- Function: holds down the tail of a crane boom at the back of its box head, and so fixes the boom's slope.
- Datum: the head's top line, at mid-width. The boom's underside crosses this plate 2 mm below it.
- Side plates stand with their inner faces 210 mm either side of the middle.
- The boom's end plate, 180 mm wide, lies against the rear face. Six M20 bolts at 410 N m join them, 50 mm either side, at 45, 118 and 191 mm below the datum.
- The lowest two bolts also hold an angle on the front face.
- Load: 95 kN upward from the boom's end plate, while a level pull relieves the bolts by up to 49 kN. The joint must not slip: the boom rocks on a support 0.63 m in front of this plate, and its tip is 4.26 m beyond that support.
- Dry indoor air. Yearly need: 200.

Slip matters more than strength here. The bolts have 2 mm of play in 22 mm holes, and that much slip would drop the tip by about 14 mm. Six bolts at 410 N m clamp about 615 kN, or 566 kN when relieved, so 95 kN needs friction of only 0.17. The clamped face is masked from paint and brushed clean to provide it.

The plate is laser-cut from 20 mm S355, 420 mm wide to fit between the side plates. It is 223 mm high, with its top edge 2 mm below the datum to meet the boom. As a beam between the sides it carries 47.5 kN × 160 mm at the bolt rows. With three holes taken out of the section, that is about 63 MPa.

The holes are slightly wider than the plate is thick, so the laser cuts them cleanly.

The model, in FreeCAD:

```python
"""Rear plate."""

import FreeCAD as App
import Part
from FreeCAD import Vector

REAR_DROP = 2
BOOM_HOLE = 22  # for M20
BACK_HOLES = [(y, z) for z in (-45, -118, -191) for y in (-50, 50)]  # from the head's top
HEAD_W = 444
HEAD_T = 12
INNER_W = HEAD_W - 2 * HEAD_T
BOX_H, CROSS_T = 225, 20  # front and rear plate
holes = BACK_HOLES
drop = REAR_DROP

plate = Part.makeBox(INNER_W, BOX_H - drop, CROSS_T, Vector(-INNER_W / 2, -BOX_H, 0))
drills = [Part.makeCylinder(BOOM_HOLE / 2, CROSS_T + 2, Vector(x, y, -1)) for x, y in holes]

result = plate.cut(drills)
Part.show(result)
```
